This part holds the output bearing in a robot torso joint. In the worst joint the torso hangs from it: 400 N of pull and 330 N m of tilt.

Datum is the housing's mating face. The housing has a recess 114 mm in diameter and 11 deep, and the bearing's outer ring seats on its bottom. That ring is 90 mm outside, 77 inside and 13 wide, so it stands 2 mm proud. It must be gripped without play, whatever the tolerances. Sixteen M5 screws on a 100 mm circle come through from the outside. A 4 mm pin on the same circle, midway between two screws, stands 5 mm out of the recess's bottom.

A shaft seal, 80 mm outside and 2.5 wide, goes in front of the bearing. A turning plate begins 6 mm proud of the datum. In one joint the turning housing round that plate begins only 3 mm proud, with a recess of the same 114 mm. Six a year.

To grip the ring for certain, the case must touch it and nothing else axially. It therefore stops 0.3 mm short of the recess's bottom, and all the screw force goes through the outer ring.

It is turned from 7075. The 90 mm bearing seat and the 113.96 mm pilot are cut in one chucking, so the bearing runs true to the housing. A 3 mm shoulder with an 80 mm bore bears on the ring and takes the seal in that same bore.

The face stands 5 mm proud, 1 mm short of the turning plate. It thus reaches 2 mm into the turning housing's recess, so out there the case is only 113 mm across, which leaves 0.5 mm all round. Screw heads are countersunk to stay below it. Tilt puts 4 × 330 / (16 × 0.1) = 825 N on the most loaded screw, which is little for an M5. Between screw hole and bearing seat 2.2 mm of wall remains, but between the countersink and the seat's inner corner only 1.5 mm. Thinnest is the rim outside the countersink: 56.5 − 50 − 5.9 = 0.6 mm at the face, from where it thickens at 45°. The pin's hole is 0.2 mm wide of the pin, since it only sets the angle and the pilot does the centring.

The model, in FreeCAD:

```python
"""Large bearing case. Clamps the crossed roller bearing's outer ring against the bottom of the housing's recess, and holds the seal.
z is 0 at the housing's mating face and runs into the housing, so what stands proud has a negative z."""

import math

import FreeCAD as App
import Part
from FreeCAD import Vector

CLEAR = {2.5: 2.9, 3: 3.4, 4: 4.5, 5: 5.5, 6: 6.6, 8: 9}  # ISO 273, medium
SINK = 2.24  # ISO 10642: head over thread
SUNK = 0.3  # countersunk heads lie this far under the face
FIT = 0.04
PIN_PLAY = 0.2
LEAD_IN = 0.5
UP = Vector(0, 0, 1)
DOWN = Vector(0, 0, -1)


def bolt_circle(diameter, count, z=0, start=0):
    angles = [math.radians(start + 360 * k / count) for k in range(count)]
    return [Vector(diameter / 2 * math.cos(a), diameter / 2 * math.sin(a), z) for a in angles]


def bore(spots, diameter, depth, way=DOWN):
    return [Part.makeCylinder(diameter / 2, depth, spot, way) for spot in spots]


def countersunk(spots, thread, depth, way=DOWN):
    mouth = SINK * thread / 2 + SUNK + 1
    cones = [Part.makeCone(mouth, CLEAR[thread] / 2, mouth - CLEAR[thread] / 2, spot - way, way) for spot in spots]
    return bore(spots, CLEAR[thread], depth, way) + cones


def turned(*outline):
    """The half section of a round piece, from its corners (diameter, z) or (diameter, z, chamfer)."""
    points = []
    for k, (diameter, z, *edge) in enumerate(outline):
        corner = Vector(diameter / 2, 0, z)
        sides = [Vector(p[0] / 2, 0, p[1]) - corner for p in (outline[k - 1], outline[(k + 1) % len(outline)])]
        points += [corner + side.normalize() * edge[0] for side in sides] if edge else [corner]
    return Part.Face(Part.makePolygon(points + points[:1]))


RIM_SCREWS = 16
recess = 114
seat = 11
bearing = (60, 90, 13)
seal = (68, 80)
bolt = 5
pcd = 100
CLAMP_GAP = 0.3
CASE_PIN = 4
bearing_z = seat - bearing[2]


def bolts(z):
    return bolt_circle(pcd, RIM_SCREWS, z, 180 / RIM_SCREWS)


def case_pin(z):
    """Clocks all that the rim's screws pass through."""
    return bolt_circle(pcd, 1, z, 45)


face, top, outside = bearing_z - 3, seat - CLAMP_GAP, recess - FIT
section = turned((seal[1], face, 0.3), (recess - 1, face), (recess - 1, 1), (outside, 1), (outside, top, LEAD_IN),
                 (bearing[1], top, LEAD_IN), (bearing[1], bearing_z), (seal[1], bearing_z))
case = section.revolve(Vector(0, 0, 0), Vector(0, 0, 1), 360)
case = case.cut(countersunk(bolts(face), bolt, seat - face, UP))
case = case.cut(bore(case_pin(top), CASE_PIN + PIN_PLAY, 7))

result = case.removeSplitter()
Part.show(result)
```
